A gear motor turns a stacker's drive wheel through a pinion and a large ring gear. This bracket holds the motor above the mesh. The origin is the pinion's axis on the machined deck; the ring's centre lies at x −162.

- Motor: 90 mm square flange facing down at z 78, 49.9 mm spigot, M8 screws at (±35, ±35).
- Below it: ring gear of radius 138 up to z 60, its bearing of radius 140 up to z 32, and a pinion of radius 30.
- The traction motor's flange, radius 105 about the ring's centre, starts at z 60.
- Deck: M8 threads at (±28, ±122) and 8 mm dowels at (0, ±122). The machined area ends at x 49 and y ±142.
- An M8 sensor looks down on the teeth at (−38, −54).
- Peak pinion torque is 86 N m at a radius of 27 mm.
- 120 a year, used indoors.

The mesh needs a fixed centre distance and a stiff seat, with the ring gear passing underneath. An arch does both. I laser-cut a strip of 8 mm S235, 90 mm wide, and bend it into a top, two legs and two feet. The legs stand 168 mm apart inside, which clears the bearing by about 7 mm a side.

The peak tooth force is 86 / 0.027 = 3.2 kN along y. Each leg bends under half of it: 1.6 kN × 31 mm / 960 mm³ = 52 MPa.

Bending isn't accurate enough for gears, so the 50 mm spigot bore, the dowel hole, the slot and the threads are made afterwards in one jig. One foot has a round dowel hole and the other a slot pointing at it, so their distance needn't be exact. The motor's screws and the sensor thread into the top. Powder coating suits the indoor use, but the bore, the dowel hole, the slot, the threads and all faces that the screws clamp are masked. A coat of 0.06 mm or more a side would close the 0.1 mm play of spigot and dowels, and it would settle under the screws.

The model, in CadQuery:

```python
"""Steering bridge."""

import cadquery as cq

CLEAR = {3: 3.4, 4: 4.5, 5: 5.5, 6: 6.6, 8: 9, 10: 11, 12: 13.5, 16: 17.5, 20: 22}
DOWEL_SLIP_D = 8.1
DOWEL_SLOT_L = 11
DECK_Z = 275
DECK_T = 25
DECK_TOP = DECK_Z + DECK_T
FACING_DEPTH = 2
SLEW_Z = DECK_TOP - FACING_DEPTH
BRIDGE_T, BRIDGE_TOP, BRIDGE_HALF, BRIDGE_FOOT, GEARMOTOR_W = 8, SLEW_Z + 78, 92, 134, 90
TOOTH_SENSOR = (-38, -54)

BRIDGE_H = BRIDGE_TOP - SLEW_Z
BRIDGE_INNER = BRIDGE_HALF - BRIDGE_T


def mirrored(*half):
    """Corners of the right half, followed by their images on the left."""
    return [*half, *((-y, z) for y, z in reversed(half))]


def at_corners(*corners):
    """Picks the edges that run through the corners (y, z), on either side."""
    return lambda e: any(
        abs(abs(e.Center().y) - y) < 0.01 and abs(e.Center().z - z) < 0.01 for y, z in corners
    )


BRIDGE_LINE = mirrored(
    (BRIDGE_HALF, BRIDGE_H),
    (BRIDGE_HALF, BRIDGE_T),
    (BRIDGE_FOOT, BRIDGE_T),
    (BRIDGE_FOOT, 0),
    (BRIDGE_INNER, 0),
    (BRIDGE_INNER, BRIDGE_H - BRIDGE_T),
)
BRIDGE_SCREWS = [(u, v) for u in (-28, 28) for v in (12 - BRIDGE_FOOT, BRIDGE_FOOT - 12)]
BRIDGE_DOWELS = [(0, v) for _, v in BRIDGE_SCREWS[:2]]
GEARMOTOR_SCREWS = [(u, v) for u in (-35, 35) for v in (-35, 35)]


def make_steering_bridge():
    # bent sheet
    bridge = cq.Workplane("YZ").polyline(BRIDGE_LINE).close().extrude(GEARMOTOR_W / 2, both=True)
    bridge = (
        bridge.edges("|X")
        .filter(at_corners((BRIDGE_HALF, BRIDGE_T), (BRIDGE_INNER, BRIDGE_H - BRIDGE_T)))
        .fillet(BRIDGE_T + 2)
    )
    bridge = (
        bridge.edges("|X")
        .filter(at_corners((BRIDGE_INNER, 0), (BRIDGE_HALF, BRIDGE_H)))
        .fillet(2 * BRIDGE_T + 2)
    )

    return (
        bridge.faces(">Z").workplane(origin=(0, 0, 0))
        .hole(50)  # centres the gear motor's spigot
        # seats for two dowels; the slot points at the hole, so that their distance needn't be exact
        .pushPoints(BRIDGE_DOWELS[:1]).hole(DOWEL_SLIP_D)
        .pushPoints(BRIDGE_DOWELS[1:]).slot2D(DOWEL_SLOT_L, DOWEL_SLIP_D, 90).cutBlind(-BRIDGE_H)
        .pushPoints(GEARMOTOR_SCREWS).hole(8)
        .pushPoints(BRIDGE_SCREWS).hole(CLEAR[8])
        .pushPoints([TOOTH_SENSOR]).hole(8)
    )


result = make_steering_bridge()
```
